- Ties the two sprung wheel sliders of a 60 kg indoor robot, so that they rise freely together but the body doesn't lean.
- Datum: middle of the axle line on the floor; x across, y forward, z up.
- Sliders: inner faces at x = ±121, each with a bore for a plain bush on the x axis at y = 0, z = 100. Each moves 15 mm up and down.
- Stiffness wanted: about 15 N for each millimetre between the sliders. Worst case: one wheel 15 mm above the other, 225 N; the wheels' springs can't force them further apart.
- Floor under it: z = 40 near the axle, rising at y = 70 to a shelf at z = 90. Two bearing blocks will stand on that shelf, made to suit.
- A 16 mm post stands at x = 0, y = 108.
- Dry, dusty, indoors. 1,500 a year.

The stiffness sets the wire. I lay a U flat at z = 100: two arms 90 mm long, and a back run 208 mm between them that twists. With 8 mm wire the twist gives 0.053 mm per newton and the arms' bending 0.012, together about 15 N/mm.

At 225 N the torque is 20 N m: 200 MPa of shear in the back run, and about 400 MPa of bending at the arms' roots. That calls for spring steel, not plain bar.

The back run lies above the shelf and 6 mm short of the post. That close to its pivot an arm sinks only about 3 mm at the shelf's edge when a slider drops 15, so it stays clear. The same swing draws the back run 1.3 mm toward the axle, so the bearing blocks need slots along y: in round holes the bar would bind, and the sliders couldn't rise freely.

The wire is drawn to h9, so its 18 mm straight ends turn in plain bushes without machining. Four bends of 16 mm radius, all in one plane, are quick to make and to check on a flat table. The ends are chamfered 0.5 to enter the bushes, and the bar is blackened.

The part in FreeCAD (millimetres):

```python
"""Anti-roll bar."""

import math
import FreeCAD as App
import Part
from FreeCAD import Vector

TOWER_X = 136
SLIDER_W = 30
BAR_D = 8
BAR_BEND = 16
BAR_ARM = 90
BAR_END = 18
BAR_X = TOWER_X - SLIDER_W / 2 - 1 - BAR_BEND
BAR_TIP_X = BAR_X + BAR_BEND + BAR_END


def make_anti_roll_bar():
    """Its ends lie on x and point into the sliders. Here z = 0 is the bar's own plane, 100 above the floor."""
    half = [(BAR_TIP_X, 0), (BAR_X, 0), (BAR_X, BAR_ARM)]
    points = [Vector(x, y, 0) for x, y in half + [(-x, y) for x, y in half[::-1]]]

    edges = []
    start = points[0]
    for before, corner, after in zip(points, points[1:], points[2:]):
        u = (before - corner).normalize() * BAR_BEND
        v = (after - corner).normalize() * BAR_BEND
        middle = corner + (u + v) * (1 - math.sqrt(0.5))
        edges.append(Part.LineSegment(start, corner + u).toShape())
        edges.append(Part.Arc(corner + u, middle, corner + v).toShape())
        start = corner + v
    edges.append(Part.LineSegment(start, points[-1]).toShape())
    path = Part.Wire(edges)

    profile = Part.Wire(Part.makeCircle(BAR_D / 2, points[0], Vector(1, 0, 0)))
    bar = path.makePipeShell([profile], True, False)
    ends = [e for e in bar.Edges if abs(abs(e.CenterOfMass.x) - BAR_TIP_X) < 1e-4]
    return bar.makeChamfer(0.5, ends)


result = make_anti_roll_bar()
Part.show(result)
```
